An induction motor's cage needs a ring at each end to join its bars electrically. At 3,000 motors a year that makes 6,000 rings.

- Bars: 26, copper, about 130 mm² each, from radius 43 to 67 mm, up to 8.4 mm wide. They stand 16 mm out of the core, and some of that length should stay free to stir the air.
- The field has four poles.
- The rotor turns at up to 8,000 rpm, and the bars' free ends must not bend outward.
- The finished rotor is pushed through a ⌀140 bore.
- The shaft inside is ⌀62 at most.
- Axial room: 54 mm from the core's end.
- The ring is also a main balancing plane, worked from its outer face.
- It runs at about 160 °C.

Bar currents add up in the ring: with 26 bars and two pole pairs it carries 1 / (2 sin 13.8°) = 2.1 times a bar's current. Behind the bars the section is 28 × 16 = 448 mm², or 374 mm² at a screw hole, still 2.9 times a bar, so the ring runs cooler than they do.

The material is CuCr1Zr, a copper alloy stronger than pure copper when hot. How much of that remains after brazing needs a test. The rings are turned from sawn tube, 138 mm outside and 82 mm inside, so they pass the bore with 1 mm to spare all round.

A recess 4 mm deep takes the bars' ends and leaves 12 mm of each bar free. The lip round it, 1.9 mm thick, backs up the braze against centrifugal force. The ring's own spin stress is about 27 MPa at the bore.

Twelve M6 threads on a 110 mm circle take balancing screws. They are blind, so they don't reach the joint.

The model, in OpenSCAD:

```openscad
// End ring. Its lip holds the bars' ends against their centrifugal force.
// z = 0 is the lip's rim, 12 mm from the core's end; z points away from the core.

$fn = 192;

PITCH = 1;  // M6
BAR_OUT = 67;
BAR_PLAY = 0.1;
RING_IN = 41;
RING_OUT = 69;
RING_T = 20;
RING_LIP = 4;
RING_CHAMFER = 1;
RING_CIRCLE = 110;  // the rotor's two balancing planes
RING_HOLES = 12;
RING_THREAD = [6, 10, 12];  // diameter, thread depth, drilled depth
eps = 0.01;

// A blind tapped hole that goes down from z = 0.
module tapped(d, thread, drilled) {
    core = (d - PITCH) / 2;
    rotate_extrude()
        polygon([
            [0, eps],
            [0, -drilled - 0.6 * core],
            [core, -drilled],
            [core, -thread],
            [d / 2, -thread],
            [d / 2, eps]
        ]);
}

module ring_body() {
    lip_in = BAR_OUT + BAR_PLAY;
    rotate_extrude()
        polygon([
            [RING_IN, RING_LIP],
            [lip_in, RING_LIP],
            [lip_in, 0],
            [RING_OUT, 0],
            [RING_OUT, RING_T - RING_CHAMFER],
            [RING_OUT - RING_CHAMFER, RING_T],
            [RING_IN, RING_T]
        ]);
}

difference() {
    ring_body();

    // for balancing screws
    for (i = [0 : RING_HOLES - 1])
        rotate([0, 0, i * 360 / RING_HOLES])
            translate([RING_CIRCLE / 2, 0, RING_T])
                tapped(RING_THREAD[0], RING_THREAD[1], RING_THREAD[2]);
}
```
